An 18 mm air cylinder at 3.9 to 10 bar needs a double-acting piston that moves a magnet pack 8 mm up and down. Floor and cap stand 18.5 mm apart, which leaves 10.5 mm for the piston; it lands on a floor rim between 16 and 18 mm diameter, notched by a 3 mm air hole 7.25 mm off the axis, with up to 254 N, and meets a rubber bumper of 10 mm at the top. It carries an 18 x 13 x 2.2 lip seal, an 18 x 14.9 x 2.5 guide ring and, at its upper end, a 16 x 12 x 2 ring magnet for a position sensor. A 5.98 mm rod with an M4 stud 7 mm long, which has a 2 mm hexagon socket in its tip, enters from below, and the piston has to be tightened from above, deep in the bore. Output is 800 a year.

Low mass softens the landing, and the guide ring does the rubbing, so plain 6061-T6 will do. It is turned in two chuckings, and the driver's holes are drilled in a jig.

- The diameter is 17.7 mm, 0.15 mm clear of the bore a side, so metal never runs on metal.
- The height is 10 mm. The seal's groove lies below and the guide ring's above it, with a 1 mm land between.
- After its 0.3 mm chamfer the lower edge still covers about 27 mm² of the notched floor rim. At 254 N that is 9 MPa.
- An 11.8 mm hub, 2 mm high, centres the ring magnet with a 0.1 mm bond line.
- A 6 mm pilot bore, 2 mm deep, centres the rod. The M4 thread runs right through, so a key can reach the rod from above.
- Two 2 mm holes, 8 mm apart in the top, take a pin driver.

CAD program (build123d, mm):

```python
"""Piston."""

import math
from build123d import *

M4 = (4, 0.7, 3.3)
POINT = 118  # of a twist drill
MOUTH = 0.25  # chamfer at the mouth of a hole
EDGE = 0.3  # broken edges and lead-ins
GLUE = 0.1  # a bond line
PILOT = (6, 2)
PISTON = 17.7
PISTON_H = 10
SEAL_GROOVE = (13, 1, 2.5)  # diameter, start, width
WEAR_GROOVE = (14.9, 4.5, 2.5)  # ISO 10766
TARGET = (16, 12, 2)
HUB = TARGET[1] - 2 * GLUE
DRIVER_HOLES = [(-4, 0), (4, 0)]
DRIVER_HOLE = (2, 3)
UP = (Align.CENTER, Align.CENTER, Align.MIN)


def point(d):
    """Length of a twist drill's point."""
    return d / 2 / math.tan(math.radians(POINT / 2))


def hole(d, depth, thread=None, flat=False, mouth=MOUTH):
    """A blind hole down from z = 0; thread is (major diameter, depth)."""
    r = (thread[0] if thread else d) / 2
    top = [(r + mouth, 0), (r, -mouth)] if mouth else [(r, 0)]
    step = [(r, -thread[1]), (d / 2, -thread[1])] if thread else []
    with BuildPart(mode=Mode.PRIVATE) as cutter:
        with BuildSketch(Plane.XZ):
            Polygon((0, 0), (0, -depth - (0 if flat else point(d))), (d / 2, -depth), *step[::-1], *top[::-1], align=None)
        revolve(axis=Axis.Z)
    return cutter.part


pilot, driver_hole = hole(*PILOT, flat=True), hole(*DRIVER_HOLE, mouth=0)
with BuildPart() as piston:
    Cylinder(PISTON / 2, PISTON_H - TARGET[2], align=UP)
    Cylinder(HUB / 2, PISTON_H, align=UP)
    rims = piston.edges().filter_by(GeomType.CIRCLE)
    chamfer(rims.group_by(SortBy.RADIUS)[-1] + rims.group_by(Axis.Z)[-1], EDGE)
    for d, z, width in (SEAL_GROOVE, WEAR_GROOVE):
        with BuildSketch(Plane.XY.offset(z)):
            Circle(PISTON / 2)
            Circle(d / 2, mode=Mode.SUBTRACT)
        extrude(amount=width, mode=Mode.SUBTRACT)
    # The rod's pilot bore and thread; threadlocker seals it
    add(pilot, rotation=(180, 0, 0), mode=Mode.SUBTRACT)
    Hole(M4[0] / 2)
    with Locations((0, 0, PISTON_H)), Locations(*DRIVER_HOLES):
        add(driver_hole, mode=Mode.SUBTRACT)

result = piston.part
```
